- Fixed core of an outrunner motor that drives a 10-inch propeller. Heights in mm from its mounting face; 12,000 a year.
- Mounts on a flat arm pad 26.6 wide. Four M3 screws on a 19 circle come up from below and reach 5 into the base.
- Carries a stator of bore 14.5 from height 8.5 to 23.5.
- Holds two bearings, 6 × 12 × 4, at heights 3.5 to 7.5 and 19.5 to 23.5. The shaft's thrust pulls the lower one upward.
- Rotor skirt: bore 33.9, lower edge at 6.5.
- Three 3 mm leads must get out past the base, and air must get in.
- Loads: 41 N thrust, 0.69 N m torque.

Both bearing seats, the stator seat and the mounting face must share one axis, so this is a turned piece. 7075-T6 keeps the thin tube strong and light.

The tube is 14.46 mm outside and 11.99 mm in the seats, leaving a 1.2 mm wall. Between the seats the bore narrows to 10.8 mm. That shoulder stops the lower bearing: inside the bearing's 0.2 mm chamfer, 41 N on 14 mm² is 2.9 MPa. A 15.6 mm step sets the stator's height. The glued stator face sees only 690 / (7.25 × 683) = 0.14 MPa from the torque.

The flange is 26 mm across and 5 mm thick, giving the screws their full thread. Four milled scallops cut 4.2 mm into its rim between the screws, for air and leads. Anodising finishes it.

CAD program (FreeCAD, mm):

```python
"""Motor base."""

import math
import FreeCAD as App
import Part
from FreeCAD import Vector

MOTOR_PCD = 19
BASE_D, BASE_T, BASE_STEP_D, BASE_SHOULDER_D = 26, 5, 15.6, 10.8
SCALLOP_AT, SCALLOP_R = 14.3, 5.5
STATOR_H = 15
STATOR_Z = 8.5
STATOR_BORE = 14.5
STATOR_TOP = STATOR_Z + STATOR_H
BEARING_D = 12
BEARING_W = 4
BEARING_ZS = (3.5, STATOR_TOP - BEARING_W)
BEARING_SEAT_D = BEARING_D - 0.01
GLUE_PLAY = 0.04


def on_arm(angle, along, across=0.0):
    """The x and y of a point this far along a line that leaves the motor's axis at this angle, and this far across from it."""
    c, s = math.cos(math.radians(angle)), math.sin(math.radians(angle))
    return (along * c - across * s, along * s + across * c)


MOTOR_SCREW_POINTS = [on_arm(45 + 90 * k, MOTOR_PCD / 2) for k in range(4)]

bore, shoulder, tube = BEARING_SEAT_D / 2, BASE_SHOULDER_D / 2, (STATOR_BORE - GLUE_PLAY) / 2
low, high = BEARING_ZS[0] + BEARING_W, BEARING_ZS[1]
points = [(bore + 0.3, 0), (BASE_D / 2 - 0.3, 0), (BASE_D / 2, 0.3), (BASE_D / 2, BASE_T - 0.3), (BASE_D / 2 - 0.3, BASE_T), (BASE_STEP_D / 2, BASE_T), (BASE_STEP_D / 2, STATOR_Z), (tube, STATOR_Z), (tube, STATOR_TOP - 0.3),
          (tube - 0.3, STATOR_TOP), (bore + 0.3, STATOR_TOP), (bore, STATOR_TOP - 0.3), (bore, high), (shoulder, high), (shoulder, low), (bore, low), (bore, 0.3)]
profile = Part.Face(Part.makePolygon([Vector(x, 0, z) for x, z in [*points, points[0]]]))
base = profile.revolve(Vector(0, 0, 0), Vector(0, 0, 1), 360)

scallops = [Part.makeCylinder(SCALLOP_R, BASE_T, Vector(*on_arm(90 * k, SCALLOP_AT), 0)) for k in range(4)]  # cooling air, and the way out for the leads
screws = [Part.makeCylinder(3 / 2, BASE_T + 2, Vector(x, y, -1)) for x, y in MOTOR_SCREW_POINTS]  # M3
base = base.cut(scallops + screws)

result = base.removeSplitter()
Part.show(result)
```
